- 400 a year, for a low indoor robot with a bent sheet deck 3.04 mm thick.
- The deck's corners are cut off at 45°, which leaves an open gap between the bent side and the bent end. This part closes the gap and covers the sheet's edges.
- Datum: the point where the deck's side, end and top planes would meet; the deck lies toward -x and -y, z is up.
- Side and end bends stop 23 mm from the datum. The flat top's cut edge runs from (-6.1, -23) to (-23, -6.1).
- An M3 countersunk screw, 8 mm long, comes down through the deck at (-20, -20).
- The side skirt's shoulder begins at z = -16. A turning pulley reaches up to z = -22. Under the tongue, the motor's mounting plate reaches up to z = -17.3 at the end of its belt adjustment.
- It takes knocks from shins and hands, and no payload.

The part fills an odd-shaped gap and carries nothing but knocks, so it is printed in PETG, with no tooling.

Its body is a diagonal bar about 6 mm thick and 16 mm high, ending level with the skirt's shoulder. It stays 0.3 mm short of the bent sides and stands about 1.8 mm proud of the 45° line between their ends, so a knock meets plastic before a sheet edge. Its top is rounded all along to 6.08 mm, the outside radius of the deck's bends, so both ends lie flush with the bends beside them. If only the long edge were rounded, to the deck's thickness of 3.04 mm, each end would keep a square upper corner that stands about 2.2 mm proud of the bend and can scratch a hand.

A tongue reaches 9 mm further in along both axes, under the deck. It starts at the sheet's underside, so the screw pulls it flat against the deck. A Ø4 hole, 7 mm deep, takes a melted-in M3 insert, because a thread cut in printed plastic would wear each time the cap came off. The tongue's bottom stays 6 mm above the pulley and at least 1.3 mm above the motor's plate.

The part in FreeCAD (millimetres):

```python
"""Corner cap. About the deck's corner, z from the deck's top; the deck lies toward -x and -y."""

import math

import FreeCAD as App
import Part
from FreeCAD import Vector

DECK_T = 3.04  # also its inside bend radius
DECK_CORNER = 23
CAP_SCREW_IN, CAP_H, CAP_TONGUE = 20, 16, 9
INSERT_HOLE = 4


def prism(points, height):
    """Upright prism on the cap's underside."""
    corners = [Vector(x, y, -CAP_H) for x, y in points]
    return Part.Face(Part.makePolygon(corners + corners[:1])).extrude(Vector(0, 0, height))


def hole(d, depth, top):
    return Part.makeCylinder(d / 2, depth, top - Vector(0, 0, depth))


gap, tip, bend = 0.3, 2.5, 2 * DECK_T
root = [(-bend, gap - DECK_CORNER), (gap - DECK_CORNER, -bend)]

# a block larger than the cap, so that its round runs on past the bar's ends
block = prism([(0, -2 * DECK_CORNER), (0, tip - DECK_CORNER), (tip - DECK_CORNER, 0), (-2 * DECK_CORNER, 0), (-2 * DECK_CORNER, -2 * DECK_CORNER)], CAP_H)
top_edges = [e for e in block.Edges if e.CenterOfMass.z > -0.001]
block = block.makeFillet(bend, top_edges)  # the outside radius of the deck's bends

# the bar is what stays of it between the bends
bar = block.common(prism([(0, gap - DECK_CORNER), (0, 0), (gap - DECK_CORNER, 0), *root[::-1]], CAP_H))

# the tongue under the deck, its two far corners chamfered by 3
c = 3 / math.sqrt(2)
(ax, ay), (bx, by) = [(x - CAP_TONGUE, y - CAP_TONGUE) for x, y in root[::-1]]
tongue = prism([*root, (ax + c, ay + c), (ax + c, ay - c), (bx - c, by + c), (bx + c, by + c)], CAP_H - DECK_T)

cap = bar.fuse(tongue).removeSplitter()
cap = cap.cut(hole(INSERT_HOLE, 7, Vector(-CAP_SCREW_IN, -CAP_SCREW_IN, -DECK_T)))

result = cap
Part.show(result)
```
